A robot arm that works beside people has oval service openings in its cast links, and this cover closes one of them against dust. From the centre of the opening, on a flat face, the opening has half axes of 44 mm (x) and 51 mm (y), and M3 threads 6.5 mm deep lie at (±44.1, 25.7) and (0, −56.5). They take button screws 8 mm long, with heads 5.7 mm across and 1.65 mm high. Between face and cover lies a foam ring, 2 mm thick when free, with outer half axes of 54.4 and 61.4 mm and a 5.4 mm hole round each thread; it seals when squeezed by about a third. Hands and sleeves brush the outside, fitters take the cover off for service, and 3,000 are needed a year.

The foam must be squeezed evenly, however hard a fitter turns the screws. I therefore put a 5.2 mm pad under each screw, 1.35 mm high, which passes through the foam and stops on the metal: 2 mm becomes 1.35, a third less. The pad is plastic, though, so this has a limit. Its foot is 5.1 mm across round a 3.5 mm hole, or 10.8 mm². At 1 N m, usual for M3, a screw pulls with about 1,670 N and puts 154 MPa on that foot, and PC-ABS yields near 55 MPa. Fitters must therefore stop at 0.25 N m above the torque that runs the screw in: about 420 N, or 39 MPa.

At 3,000 a year a domed shape is a job for injection moulding, and PC-ABS stands knocks. The outline, 55 by 62 mm in half axes, covers the foam by 0.6 mm all round. The dome rises to 5.5 mm and is 2.5 mm thick at its middle.

Three screws leave long spans in which the rim could bow off the foam. A lip, 9 mm deep, stiffens it and reaches into the opening with 1 mm to spare in x and 2.5 mm in y. The screw heads sit in 6.2 mm wells on a 1.8 mm floor, just below the skin, and the outer edge is rounded by 2.2 mm, so nothing catches a sleeve.

CAD program (CadQuery, mm):

```python
"""Shoulder cover. z = 0 is the underside of its rim, 1.35 mm above the link's face; +z points outward."""

import math
import cadquery as cq

CLEAR = {2: 2.4, 3: 3.4, 4: 4.5, 5: 5.5, 6: 6.6, 8: 9}
SHELL = 2.5  # wall of the moulded covers
GASKET_GAP = 1.35
COVER_PAD = 5.2  # pads under a cover's screws pass through the gasket and set its squeeze
COVER_FLOOR = 1.8  # under a cover screw's head
LARGE_COVER = (55, 62, (27, 153, 270))
COVER_BAND, COVER_EDGE, COVER_CROWN = 11, 3.2, 5.5
COVER_LIP = 9  # reaches into the window, and keeps the cover from bowing off its gasket


def polar(r, angle):
    return r * math.cos(math.radians(angle)), r * math.sin(math.radians(angle))


def turn(*points):
    """A turned shape, from (diameter, z)."""
    return cq.Workplane("XZ").polyline([(d / 2, z) for d, z in points]).close().revolve(360, (0, 0), (0, 1))


def arc_middle(top, x, z):
    """A point halfway out on the arc that leaves (0, top) level and ends at (x, z)."""
    drop = top - z
    radius = (x**2 + drop**2) / (2 * drop)
    return x / 2, top - radius + math.sqrt(radius**2 - (x / 2) ** 2)


def cover_screws(cover):
    a, b, angles = cover
    return [(polar(a - COVER_BAND / 2, t)[0], polar(b - COVER_BAND / 2, t)[1]) for t in angles]


def screw_wells(body, spots, height):
    """Moulded holes for the cover screws, with pads below and wells for their heads."""
    pad = turn((0, -GASKET_GAP), (COVER_PAD - 0.1, -GASKET_GAP), (COVER_PAD, 0), (0, 0))
    well = turn((0, -GASKET_GAP), (CLEAR[3] + 0.1, -GASKET_GAP), (CLEAR[3], 0), (CLEAR[3] + 0.1, COVER_FLOOR), (6.2, COVER_FLOOR), (6.2 + height / 20, height), (0, height))
    for x, y in spots:
        body = body.union(pad.translate((x, y, 0))).cut(well.translate((x, y, 0)))
    return body


cover = LARGE_COVER

a, b, _ = cover
lip = a - COVER_BAND - 1
crown_end = (a - 0.2, COVER_EDGE)
hollow_end = (lip - 2, 1.5)
round_dome = (
    cq.Workplane("XZ")
    .moveTo(0, COVER_CROWN)
    .threePointArc(arc_middle(COVER_CROWN, *crown_end), crown_end)
    .lineTo(a, 0)
    .lineTo(lip, 0)
    .lineTo(lip - 0.2, -COVER_LIP)
    .lineTo(lip - 1.4, -COVER_LIP)
    .lineTo(*hollow_end)
    .threePointArc(arc_middle(COVER_CROWN - SHELL, *hollow_end), (0, COVER_CROWN - SHELL))
    .close()
    .revolve(360, (0, 0), (0, 1))
    .edges(cq.selectors.NearestToPointSelector((0, 0, COVER_EDGE)))
    .fillet(2.2)
)
stretch = cq.Matrix([[1, 0, 0, 0], [0, b / a, 0, 0], [0, 0, 1, 0]])
dome = cq.Workplane(obj=round_dome.solids().val().transformGeometry(stretch))
dome = screw_wells(dome, cover_screws(cover), COVER_CROWN)

result = dome
```
